This tank feeds a mist disc at the tail of a toy aircraft. It lies with its axis sloping 15° down to the rear and is filled with the aircraft upside down. 100,000 a year.

Datum: the tank's front end face, lengthwise to the rear, in mm.
- At least 3.5 ml of water.
- A spring clip grips it from 6.4 to 22.4, on 16 diameter. The clip is open underneath, 13.2 wide, and has a notch 2.2 wide and 0.85 long at the top of each end, to stop turning and sliding.
- The front is closed by a cap with a spigot 14.0 in diameter and 1.8 long. A 0.5 hole in the cap lets air in as the water is used.
- The disc lies at the rear between two soft rings, 15.8 in diameter. They need a space 2.6 deep and push apart with 20 N. The disc's mesh is 5 across.
- A nozzle with an 18.7 bore slides over the rear end and closes that space.
- A soft plug, 5.1 in diameter and 3.2 deep, closes the filler. Its strap ends in a barbed stem of 2.0, 11 from the plug.

The clip fixes the outside at 16 mm, so the volume comes from length. A bore of about 13.8 mm over 27 mm behind the cap holds 4.0 ml. The wall is 0.95 mm at the front and 1.2 mm at the rear, because the bore narrows that way to release its core. I mould it in ABS, which cements well to cap and nozzle.

At the rear a 9 mm port lets water reach the whole mesh, and the slope brings nearly all of it there. Behind the port is the rings' seat, 16.4 mm across and 2.6 mm deep. Its wall widens outside to an 18.5 mm flange, on which the nozzle slides and bonds.

Two lugs on top drop into the clip's notches. The filler is underneath, at 20.9 mm, in a short neck. Its hole is 4.6 mm, which squeezes the plug by 0.25 mm all round. A second boss, 11 mm ahead, has a 1.6 mm hole for the strap's stem.

CAD program (OpenSCAD, mm):

```openscad
/* Water tank. z runs to the rear along its axis, with the front end face at z = 1.6; the tank's top is toward +x. */

$fn = 96;
eps = 0.01;

WALL = 0.95;
DRAFT = 1;
TANK_R = 8;
TANK_Z = [1.6, 30.5];
NOZZLE_R = 10.3;
SEAL_ROOM = 2.6;
SEAL_R = 7.9;
PORT_R = 4.5;
BULKHEAD_Z = TANK_Z[1] + WALL + SEAL_ROOM;
CLIP_Z = [8, 24];
CLIP_LUG = [2, 1.5];
// the filler is under the tank, clear of the rotors
FILLER_Z = 22.5;
FILLER_R = 2.3;
FILLER_FACE = 9.2;
PLUG_DEPTH = 3.2;
TETHER = 11;     // the length of the plug's strap
ANCHOR_R = 0.8;  // the hole for its barb

TANK_BORE = [[TANK_R - WALL, TANK_Z[0]], [TANK_R - WALL - 0.26, TANK_Z[1] - 0.3]];
TANK_SEAT = [
    [PORT_R, TANK_Z[1] - 0.3],
    [PORT_R, TANK_Z[1] + WALL],
    [SEAL_R + 0.3, TANK_Z[1] + WALL],
    [SEAL_R + 0.35, BULKHEAD_Z]
];

flange = NOZZLE_R - WALL - 0.1;
holes = [[FILLER_R, 0], [ANCHOR_R, TETHER]];

// A round solid about an upright axis, from [radius, z] points.
module turned(profile) {
    rotate_extrude()
        polygon(concat([[0, profile[0][1]]], profile, [[0, profile[len(profile) - 1][1]]]));
}

// z runs into the tank, x forward
module filler() {
    translate([-FILLER_FACE, 0, FILLER_Z])
        rotate([0, 90, 0])
            children();
}

module clip_lugs() {
    width = CLIP_LUG[0];
    length = CLIP_LUG[1];
    for (z = CLIP_Z)
        translate([TANK_R - 0.5, -width / 2, z - length / 2])
            cube([NOZZLE_R - WALL - TANK_R + 0.4, width, length]);
}

// the filler's neck, and a boss for the plug's strap
module bosses() {
    depth = FILLER_FACE - TANK_R + WALL + 0.1;
    filler()
        for (hole = holes)
            translate([hole[1], 0, 0])
                cylinder(h = depth,
                         r1 = hole[0] + WALL + 0.1,
                         r2 = hole[0] + WALL + 0.1 + depth * tan(DRAFT));
}

module filler_holes() {
    filler()
        for (hole = holes)
            translate([hole[1], 0, 0])
                turned([
                    [hole[0] + 0.2, -eps],
                    [hole[0] + 0.2, 0],
                    [hole[0], 0.3],
                    [hole[0], PLUG_DEPTH]
                ]);
}

difference() {
    union() {
        turned([
            [TANK_R, TANK_Z[0]],
            [TANK_R, TANK_Z[1] - 0.1],
            [flange, TANK_Z[1] + 0.1],
            [flange, BULKHEAD_Z - 0.4],
            [flange - 0.15, BULKHEAD_Z]
        ]);
        clip_lugs();
        bosses();
    }
    // the bore, the port and the seal's seat
    turned(concat(
        [[TANK_R - WALL, TANK_Z[0] - eps]],
        TANK_BORE,
        TANK_SEAT,
        [[SEAL_R + 0.35, BULKHEAD_Z + eps]]
    ));
    filler_holes();
}
```
